Please draw the outer face of a welded chain case on a tiller. Use the upper shaft's axis as datum and measure along the line to the lower shaft, which is 380 mm further down and almost vertical.

The case's wall is a 3 mm band with round ends. Its inner radius is 93, about the datum and about a point at 373. Your part closes it oil-tight for good; the case as a whole comes off for service.

Inside, a chain runs over sprockets of 45 mm pitch radius above and 69 below. Each shaft ends in a 56 mm plate whose screws come within 4 mm of your inner face.

Oil has to be filled, checked and drained from outside, through M16 plugs in 32 mm bosses that are welded on. The chain must dip well into the oil on the lower sprocket. Mud and small stones hit the outside. 300 a year.

The lid only holds oil in and stones out, so it is flat 3 mm mild steel S235, the same thickness as the wall it is welded to. Laser cutting gives the outline and the holes in one step. The outline follows the wall's outside, 96 mm in radius, and leaves an edge for a weld all round.

Three 18 mm holes lie on the centre line, and clear the M16 plugs. The filler is at 80 mm, below the upper shaft's end plate and between the chain's strands.

The level hole is at 310 mm, 70 above the lower shaft. Oil then stands up to the plug's lower edge, about 62 mm above that shaft, and the lower sprocket runs almost fully covered.

The drain is at 445 mm, 65 below the lower shaft. About 13 mm of oil stays under it, as the boss needs flat sheet around it. The lid is powder coated with the rest of the case.

The model, in OpenSCAD:

```openscad
// Case lid.

$fn = 96;
eps = 0.01;

ROTOR_R = 215;
ROTOR = [0, ROTOR_R];
GEARBOX = [-38, 593];
CENTRES = norm(GEARBOX - ROTOR);
CASE_R = 93;
CASE_T = 3;
WALL_L = CENTRES - 7;
CASE_PLUGS = [[80, 0], [CENTRES - 70, 0], [CENTRES + 65, 0]];

module case_outline(radius, length = WALL_L) {
    hull()
        for (x = [0, length])
            translate([x, 0])
                circle(r = radius, $fn = 256);
}

difference() {
    linear_extrude(CASE_T)
        case_outline(CASE_R + CASE_T);
    for (p = CASE_PLUGS)
        translate([p.x, p.y, -eps])
            cylinder(h = CASE_T + 2 * eps, d = 18);
}
```
